- Shuts the service opening behind a turning belt pulley, against fingers and cardboard dust. It comes off with a tool when the belt is threaded or the pulley's screws are tightened.
- Datum: centre of the housing's flat rear face, 100 x 100 mm.
- Opening: 42 mm wide and 76 mm high, centred.
- M3 threads in the face, 9 mm deep: 26 mm either side of the centre, 20 mm above and below it.
- The housing's own four screws lie in open holes of 11 mm diameter in the same face. They must stay accessible. Positions: 39 mm to each side at 39 mm up, and 31.5 mm to each side at 32.5 mm down.
- The pulley's rim stays 17 mm inside the face.
- No load but handling; 400 a year.

This is a guard with no working load, so a flat plate is enough. Aluminium sheet of 2.5 mm is stiff over a 42 mm opening, and thick enough to sink the M3 heads flush, which takes about 1.9 mm.

The plate is 64 x 84 mm. It laps the opening by 11 mm at the sides, where the screws are, and by 4 mm above and below. The width also keeps it 1.5 mm clear of the upper housing screws' holes.

The lower two holes reach inward to 26 mm from the centre, so a plain rectangle would cover part of them. Each lower corner therefore has a notch, 7 mm wide and 16 mm high with a 6 mm radius. It passes 1 mm outside the hole and still leaves 4 mm of lap beside the opening.

Outline and notches are laser-cut in one go. The countersinks are made in a jig, and the plate is anodised.

The model, in build123d:

```python
"""Rear cover."""

from build123d import *

CLEAR = {3: 3.4, 4: 4.5, 5: 5.5, 6: 6.6}
SUNK_HEAD = 2.24
REAR_COVER_WIDTH, REAR_COVER_THICK = 64, 2.5
REAR_COVER_HEIGHT, REAR_COVER_R, REAR_SCREWS = 84, 3, [(y, h) for y in (-26, 26) for h in (-20, 20)]
REAR_NOTCH_WIDTH, REAR_NOTCH_HEIGHT, REAR_NOTCH_R = 7, 16, 6  # clear of the lower housing screws
UNDER = (Align.CENTER, Align.CENTER, Align.MAX)
CUT = Mode.SUBTRACT


def bore(places, d, depth):
    with Locations(*places):
        Cylinder(d / 2, depth, align=UNDER, mode=CUT)


def countersink(places, m, depth):
    bore(places, CLEAR[m], depth)
    with Locations(*places):
        Cone(m / 2, SUNK_HEAD * m / 2, (SUNK_HEAD - 1) * m / 2, align=UNDER, mode=CUT)


with BuildPart() as cover:
    with BuildSketch():
        RectangleRounded(REAR_COVER_WIDTH, REAR_COVER_HEIGHT, REAR_COVER_R)
        with Locations((0, -REAR_COVER_HEIGHT / 2)), GridLocations(REAR_COVER_WIDTH, 0, 2, 1):
            RectangleRounded(2 * REAR_NOTCH_WIDTH, 2 * REAR_NOTCH_HEIGHT, REAR_NOTCH_R, mode=CUT)
    extrude(amount=REAR_COVER_THICK)
    countersink([Pos(y, h, REAR_COVER_THICK) for y, h in REAR_SCREWS], 3, REAR_COVER_THICK)

result = cover.part
```
